Inside a motor drive, circuit boards at up to 750 V DC hang 6.8 mm above an aluminium floor plate. A folded flat cable and plug leads sag toward the plate and must not chafe through to it.
- Datum: front edge of the plate's recess for x, centreline for y.
- Two posts that take the push of cable plugs end 0.3 mm above the plate, at x 176.5, y ±23.4.
- The sagging parts stay within 25 mm of the centreline.
- Motor leads come up through an opening in the plate from x 84.5 to 123.5, y ±20.5, corners R3. It must stay clear.
- A sponge seal runs round the plate's edge. Its inner edge is at x 3.2 and 182.3, and bulges in to y ±26.8 at x 117.5. Nothing may lie under it.
- The barrier must stay put while the plate is turned over and fitted.
- Yearly need: 5,000.

The two posts leave only 0.3 mm above the plate, so the barrier has to be a film. Self-adhesive polyester 0.25 mm thick fits under them, withstands far more than 750 V, and stays on the plate when it is turned over.

The sheet is 170 mm long and 52 mm wide. At 26 mm from the centreline it covers the strip where cable and leads can sag. It also passes the bulges of the seal with 0.8 mm to spare, so its long edges stay straight with no notches to line up. Its ends, at x 9.8 and 179.8, are clear of the seal too.

The window repeats the plate's opening, corners included, which also shows the fitter where to lay it. Outer corners are R3 so they do not lift. One stroke of a steel-rule die cuts outline and window together.

CAD program (build123d, mm):

```python
"""Insulating sheet. The front edge of the plate's recess, from which the brief counts x, is at x = 53.5 here; the plate's top is z = 0."""

from build123d import *

SIDES = (1, -1)
CUT = Mode.SUBTRACT
PORT_X, PORT_HALF, PORT_R = (138, 177), 20.5, 3  # way for the leads
COLUMN_R = 5
PLATE_SCREWS = [(x, s * 33.8) for x in (62.3, 115, 185, 234.3) for s in SIDES]
FOIL_T = 0.25


def block(xs, ys, zs, r=0, taper=0, plane=Plane.XY, mode=Mode.ADD, edge=0, finish=fillet):
    """A block with corners of radius r. It has its size at zs[0]; its sides lean in by taper toward zs[1], where edge is rounded or chamfered."""
    length, width, height = abs(xs[1] - xs[0]), abs(ys[1] - ys[0]), zs[1] - zs[0]
    seat = Plane(plane.from_local_coords((sum(xs) / 2, sum(ys) / 2, zs[0])), plane.x_dir, plane.z_dir * height)
    with BuildPart() as prism:
        with BuildSketch():
            if r:
                RectangleRounded(length, width, r)
            else:
                Rectangle(length, width)
        extrude(amount=abs(height))
        if taper:
            draft(prism.faces().filter_by(Plane.XY, reverse=True), Plane.XY, taper)
        if edge:
            finish(prism.edges().group_by(Axis.Z)[-1], edge)
    return add(seat * prism.part, mode=mode)


def both(half):
    return -half, half


def port_outline(grown=0):
    with BuildSketch() as outline:
        with Locations((sum(PORT_X) / 2, 0)):
            RectangleRounded(PORT_X[1] - PORT_X[0] + 2 * grown, 2 * (PORT_HALF + grown), PORT_R + grown)
    return outline.sketch


with BuildPart() as sheet:
    block((PLATE_SCREWS[0][0] + 1, PLATE_SCREWS[-1][0] - 1), both(COLUMN_R + 21), (0, FOIL_T), 3)
    extrude(port_outline(), FOIL_T, mode=CUT)

result = sheet.part
```
